Between neighbouring terminals of our 690 V breaker there are only 20 mm of air. Please design an insulating wall to stand in the middle of that gap.

Take distances from the rear face of the sensor cover and heights from the mounting rails. The terminals reach 98.5 mm behind that face, at heights 65 to 115 and 165 to 215. The cover is 5.5 mm thick, with slots 3.3 x 16.4 mm centred at heights 61 and 127. Ahead of it the body has pockets of that size, centred at 56 and 122, 9.8 mm deep from the datum. Another, open to the rear, is at 190.

The wall is hung into the cover before the cover goes onto the body, and must then be captive without tools or loose parts. It may reach 135 mm back. It sees arc heat but no load beyond handling. 8,000 a year.

Captive without loose parts means that the barrier has to lock itself. Two tabs have hooks that drop 5 mm inside the cover, with a throat of 5.7 mm for its 5.5 mm. One lifts the barrier 5 mm, pushes it in and lets it down. Once the cover sits on the body, the hooks, 16 mm high, lie in pockets of 16.4 mm, and a third tab enters the pocket at 190. The barrier can then no longer rise and unhook.

It is a flat plate 3 mm thick, which suits the 3.3 mm slots and leaves 8.5 mm of air to each terminal. It reaches 103 mm back, 4.5 past the terminals' ends, and from height 36 to 240, at least 25 mm beyond them above and below. A spark must go round an edge.

I compression-mould it, parted at one face, in SMC, which insulates and does not melt near an arc.

The model, in build123d:

```python
"""Phase barrier. Stands between the terminals of two poles, and reaches past their ends."""

from build123d import *

BACK = 186
UPPER_Z = 190
COLLAR_END = BACK + 3
BARRIER_T, BARRIER_L, BARRIER_Z = 3, 103, (36, 240)
BARRIER_TAB = 16
BARRIER_TAB_L = 9.5
BARRIER_HOOKS, BARRIER_DROP = (56, 122), 5  # two tabs hook down behind the sensor cover; the third, in the base, keeps them down
SENSOR_SEAT = 163
SENSOR_DEPTH = 20.5
SENSOR_BACK = SENSOR_SEAT + SENSOR_DEPTH


def outline(*corners):
    """A face through corners (x, y); a corner (x, y, r) is rounded."""
    corners = [(c.X, c.Y) if isinstance(c, Vector) else c for c in corners]
    if sum(a[0] * b[1] - a[1] * b[0] for a, b in zip(corners, corners[1:] + corners[:1])) < 0:
        corners.reverse()
    with BuildSketch() as sketch:
        Polygon(*[c[:2] for c in corners], align=None)
        for x, y, r in (c for c in corners if len(c) == 3 and c[2]):
            fillet(sketch.vertices().sort_by_distance((x, y, 0))[0], r)
    return sketch.face()


(low, high), half, throat = BARRIER_Z, BARRIER_TAB / 2, SENSOR_BACK - COLLAR_END - 0.2
tab = lambda z: [(0, z + half), (-BARRIER_TAB_L, z + half, 1.5), (-BARRIER_TAB_L, z - half, 1.5)]
hooks = [c for z in reversed(BARRIER_HOOKS) for c in (*tab(z), (throat, z - half, 1.5), (throat, z - half + BARRIER_DROP), (0, z - half + BARRIER_DROP))]
with BuildPart() as barrier:
    with BuildSketch():
        add(outline((0, low, 1.5), (BARRIER_L, low, 8), (BARRIER_L, high, 8), (0, high, 1.5), *tab(UPPER_Z), (0, UPPER_Z - half), *hooks))
    extrude(amount=BARRIER_T)

result = barrier.part
```
